- Covers two chain wheels side by side from above, at one end of a conveyor loop, so that no finger gets between chain and wheel.
- Datum: midway between the wheels' axes, at the chain's mid-height; x toward the straight runs.
- Wheels at y ±44.45. The chain's plates reach 43.7 from each axis and its pins stand up to z 6.45.
- Posts pass upward on the axes: 14 across at y -44.45, 46 across at y 44.45.
- Two threaded M4 pillars end at z 10.5, at x 52, y ±61.45.
- A lower guard hangs from M4 screws at x -23 and 55, y 0.
- Above z 7, chain guides begin at x 66. Straps hang 50 or more from the axes.
- The chain should stay visible. 20 a year.

Fitters want to watch the chain, so the cover is clear polycarbonate, which does not shatter when struck. The pillars end 4 mm above the pins. A 3 mm plate screwed up under them fills that and leaves 1 mm over the pins.

Round each wheel the rim lies at 45 mm, just past the chain's plates and 5 inside the hanging straps. Towards the runs the plate narrows and ends at x 62, short of the guides.

The holes for the posts are 15 and 47 mm, half a millimetre clear all round. The four screw holes are 5.5 mm, with large washers to spread the load. That play lets the plate settle when the wheels are shifted to tension the chain.

It is milled flat from sheet and both faces' edges are broken. Thread locker must stay away from it, since it cracks polycarbonate.

CAD program (CadQuery, mm):

```python
"""Near chain cover. Its underside is z = 0 here, and lies 7.5 above the chain's mid-height."""

import cadquery as cq

CHAIN_PITCH = 12.7
END_LINKS = 7
WHEEL_Y = END_LINKS * CHAIN_PITCH / 2
DRIVE_HOUSING_D = 46
CHAIN_GUARD_L = 62
CHAIN_GUARD_NOSE = 129
CHAIN_COVER_R, CHAIN_COVER_T, CHAIN_COVER_PLAY, CHAIN_COVER_SCREWS = 45, 3, 1, [(-23, 0), (55, 0)]
PILLAR_AT = (52, 17)  # a pillar's place, from its wheel's axis
CLEAR = {1.6: 1.8, 2.5: 2.9, 3: 3.4, 4: 4.5, 5: 5.5, 6: 6.6, 8: 9}
SIDES = (-1, 1)

WHEEL_SPACER_D = 14
WHEEL_PAIR = [(0, side * WHEEL_Y) for side in SIDES]
PILLARS = [(PILLAR_AT[0], side * (WHEEL_Y + PILLAR_AT[1])) for side in SIDES]


def loop_end(radius, thickness):
    """Follows the chain round both wheels, and narrows toward the chain guides."""
    edge = WHEEL_Y + radius
    half = [(CHAIN_GUARD_L, CHAIN_GUARD_NOSE / 2), (CHAIN_GUARD_L - edge + CHAIN_GUARD_NOSE / 2, edge), (-radius, edge)]
    return (
        cq.Workplane("XY")
        .polyline(half + [(x, -y) for x, y in reversed(half)])
        .close()
        .extrude(thickness)
        .edges("|Z").edges("not <X").fillet(8)
        .edges("|Z").edges("<X").fillet(radius)
    )


def chain_cover(*posts):
    """Lies over wheels and chain, and closes round the posts that the wheels hang on."""
    cover = loop_end(CHAIN_COVER_R, CHAIN_COVER_T).faces(">Z").workplane(origin=(0, 0, 0))
    for point, d in zip(WHEEL_PAIR, posts):
        cover = cover.pushPoints([point]).hole(d + CHAIN_COVER_PLAY)
    return cover.pushPoints(PILLARS + CHAIN_COVER_SCREWS).hole(CLEAR[4] + CHAIN_COVER_PLAY)


result = chain_cover(WHEEL_SPACER_D, DRIVE_HOUSING_D)
```
